This piece collects the push of three planets and turns the output shaft. Take the shaft's shoulder as zero, rearward positive.

Behind the shoulder the shaft is a 6 mm square, 3.4 mm long, with corners on 7.985 mm. In front, an 11 mm shim runs between the carrier and the shaft's bush. The front of the carrier lies in a 12 mm housing bore that ends at 0.7. Behind that the pocket is about 28 mm wide. The planets, 3 mm wide, run against the carrier's rear at 3.5, on three pins of 3.00 mm diameter at 9.3 mm radius, 120° apart. A sun gear's end turns at 3.55.

At assembly it passes through a ring gear with a 26.3 mm bore. Stall torque is 4.46 N m, or 160 N at the middle of each planet. It runs in grease at 88 rpm. Make 50,000 a year.

Pin position matters more than surface hardness here, because nothing rolls on this piece. Bar of 42CrMo4 sold at 30 HRC is turned, reamed and broached with no later heat treatment to move the holes.

The plate is 26 mm across, so it clears the ring gear's bore, and 2.5 mm thick. Its holes are 2.98 mm and grip the pins by 0.02 mm. At stall a pin levers on its hole with 160 / (3 × 2.2) × (1 + 6 × 2.75 / 2.2) = 206 MPa, well below this steel's yield.

A hub, 11 mm across and 1 mm long, fits the 12 mm housing bore. It gives the shim a face and lengthens the socket to 3.5 mm. The square is broached from a 5.9 mm bore to 5.96 mm, a press fit on the shaft. Over 3 mm of useful length its flats see about 160 MPa at stall. A chamfer leads the shaft in, and small cones lead in the pins.

CAD program (CadQuery, mm):

```python
"""Output carrier. z = 0 is the plate's front face, 1 mm behind the shaft's shoulder; +z points to the rear."""

from math import cos, radians, sin
import cadquery as cq

LEAD_IN = 0.3
SHAFT_D, SHAFT_PLAY = 8, 0.015  # the corners of the shaft's square lie on 7.985
SHAFT_EDGE = 0.4
STEP_BLEND = 0.4
SQUARE_W, SQUARE_PRESS, SQUARE_PILOT = 6, 0.04, 5.9  # the journal ends in a square, pressed into the carrier: 160 MPa at stall
ORBIT_R, PLANET_ANGLES = 9.3, (0, 120, 240)
OUTPUT_CARRIER_D = 26
OUTPUT_CARRIER_T = 2.5
CARRIER_HUB_D = 11
CARRIER_HUB_L = 1
PIN_HOLE = 2.98
PIN_EDGE = 0.15


def polar(radius, angle):
    return radius * cos(radians(angle)), radius * sin(radians(angle))


def pin_centres():
    return [polar(ORBIT_R, angle) for angle in PLANET_ANGLES]


def square_hole(depth):
    square = cq.Workplane("XY").rect(SQUARE_W - SQUARE_PRESS, SQUARE_W - SQUARE_PRESS).extrude(depth, both=True)
    corners = cq.Workplane("XY").circle((SHAFT_D - SHAFT_PLAY - SQUARE_PRESS) / 2).extrude(depth, both=True)
    return square.intersect(corners)


r, hub_r, bore_r, top = OUTPUT_CARRIER_D / 2, CARRIER_HUB_D / 2, SQUARE_PILOT / 2, OUTPUT_CARRIER_T
carrier = (
    cq.Workplane("XZ")
    .moveTo(bore_r + SHAFT_EDGE, -CARRIER_HUB_L)
    .lineTo(hub_r, -CARRIER_HUB_L)
    .lineTo(hub_r, -STEP_BLEND)
    .tangentArcPoint((hub_r + STEP_BLEND, 0), relative=False)
    .lineTo(r - LEAD_IN, 0)
    .lineTo(r, LEAD_IN)
    .lineTo(r, top)
    .lineTo(bore_r, top)
    .lineTo(bore_r, SHAFT_EDGE - CARRIER_HUB_L)
    .close()
    .revolve(360, (0, 0, 0), (0, 1, 0))
    .cut(square_hole(top))
    .faces(">Z")
    .workplane(origin=(0, 0, 0))
    .pushPoints(pin_centres())
    .cskHole(PIN_HOLE, PIN_HOLE + 2 * PIN_EDGE, 90)
)

result = carrier
```
